Where a track's drive shaft leaves the robot's sealed hull, this piece holds the shaft's inner bearing and its seal; 200 a year, with water and grease outside. Measured along the shaft from the hull wall's inner face, the wall and a track plate fill the first 6 mm outwards, with 34.2 mm holes, and four M3 screws come from outside, 20.8 mm before and behind the axis and 12 mm above and below it; the 12 x 28 x 8 bearing lies from 9 to 1 mm inside the wall with an 18.1 mm circlip against its inner ring, and the 16 x 30 x 7 seal follows outwards. A coupling begins 11.5 mm inside the wall, the hull's floor is 25.4 mm below the axis, and the chain pulls with up to 230 N at 27 mm outside, shared with an outer bearing at 43 mm.

Bearing and seal must share one axis, and the track plate must find it too. So I turn both bores and the outer spigot in one chucking, from aluminium, and anodise it.

The 34 mm spigot is 6 mm long and passes through wall and plate, so it locates both. Inside, a 24 mm bore leaves a shoulder for the bearing's outer ring and clears the circlip. The bearing's seat is a light press, and the 30 mm seal seat runs out to the open end.

The flange is 56 mm across and 11 mm thick, just short of the coupling. A full circle would reach 28 mm down and hit the floor, so flats bring it to 44 mm high, with 3.4 mm to spare.

An O-ring groove round the spigot seals the wall. The M3 threads are blind, and each has a small O-ring seat, because its screw hole also pierces the hull.

The model, in FreeCAD:

```python
"""Drive housing. z runs outwards along the shaft from the flange's inner end, so the hull wall's inner face lies at z = 11; x runs along the hull and y is upright. Stations count outwards from the hull's middle."""

import math
import FreeCAD as App
import Part
from FreeCAD import Vector

PITCH = {3: 0.5, 4: 0.7, 5: 0.8, 6: 1.0, 8: 1.25, 10: 1.5}  # metric coarse threads
B6001 = (12, 28, 8)
DRIVE_SEAL = (16, 30, 7)
CORD_DEEP = 1.2
CORD_WIDE = 2.2
SCREW_RING_SEAT = (6, 0.8)
EDGE = 0.5  # chamfer on turned edges and bore mouths
PRESS = 0.01
HULL_W = 170
HULL_T = 2
WALL_IN, WALL_OUT = HULL_W / 2 - HULL_T, HULL_W / 2
INNER_PLATE_T = 4
POST_Y = WALL_OUT + INNER_PLATE_T
HOUSING_Y, DRIVE_BEARING_Y, DRIVE_SEAL_Y = 72, 74, 82
HOUSING_D, HOUSING_FLATS, SPIGOT_D, HOUSING_THREAD = 56, 44, 34, 7
HOUSING_SCREWS = [(24 * math.cos(math.radians(a)), 24 * math.sin(math.radians(a))) for a in (30, 150, 210, 330)]
ORIGIN, AXIS = Vector(0, 0, 0), Vector(0, 0, 1)


def half_section(start, outside, inside, edge=EDGE):
    """Half the section of a turned piece. Each step is (diameter, station where it ends); station start lies at z = 0. Outer corners are chamfered."""
    def run(steps):
        ends = [start] + [to for _, to in steps]
        return [Vector(d / 2, z - start, 0) for k, (d, _) in enumerate(steps) for z in ends[k:k + 2]]

    corners, points = run(outside) + run(inside)[::-1], []
    for before, at, after in zip(corners[-1:] + corners, corners, corners[1:] + corners[:1]):
        a, b = at - before, after - at
        if a.cross(b).z > 0:
            size = min(edge, 0.4 * a.Length, 0.4 * b.Length)
            points += [at - a * (size / a.Length), at + b * (size / b.Length)]
        else:
            points.append(at)
    return outline(*[(p.x, p.y) for p in points])


def outline(*points):
    """A half section through (radius, z) points."""
    corners = [Vector(r, 0, z) for r, z in points]
    return Part.Face(Part.makePolygon(corners + corners[:1]))


def groove(inner, outer, z, width):
    return outline((inner / 2, z), (outer / 2, z), (outer / 2, z + width), (inner / 2, z + width))


def drilled(d, depth):
    """A blind hole down from the origin, with the drill's point."""
    return outline((0, 0), (0, -depth - 0.3 * d), (d / 2, -depth), (d / 2, 0)).revolve(ORIGIN, AXIS, 360)


def tap_drill_depth(m, depth):
    return depth + 2 * PITCH[m]


def tapped(m, depth):
    """A blind tapped hole down from the origin."""
    hole = drilled(m - PITCH[m], tap_drill_depth(m, depth))
    return hole.fuse(Part.makeCylinder(m / 2, depth, Vector(0, 0, -depth)))


face = WALL_IN - HOUSING_Y
housing = half_section(
    HOUSING_Y,
    [(HOUSING_D, WALL_IN), (SPIGOT_D, POST_Y)],
    [(B6001[1] - 4, DRIVE_BEARING_Y), (B6001[1] - PRESS, DRIVE_SEAL_Y), (DRIVE_SEAL[1], POST_Y)],
).revolve(ORIGIN, AXIS, 360)
housing = housing.common(Part.makeBox(HOUSING_D + 1, HOUSING_FLATS, POST_Y - HOUSING_Y, Vector(-(HOUSING_D + 1) / 2, -HOUSING_FLATS / 2, 0)))
housing = housing.cut(groove(SPIGOT_D, SPIGOT_D + 2 * CORD_WIDE, face - CORD_DEEP, CORD_DEEP).revolve(ORIGIN, AXIS, 360))
for x, y in HOUSING_SCREWS:
    housing = housing.cut(tapped(3, HOUSING_THREAD).translated(Vector(x, y, face)))
    housing = housing.cut(Part.makeCylinder(SCREW_RING_SEAT[0] / 2, SCREW_RING_SEAT[1], Vector(x, y, face - SCREW_RING_SEAT[1])))  # each screw's hole in the hull has its own O-ring

result = housing.removeSplitter()
Part.show(result)
```
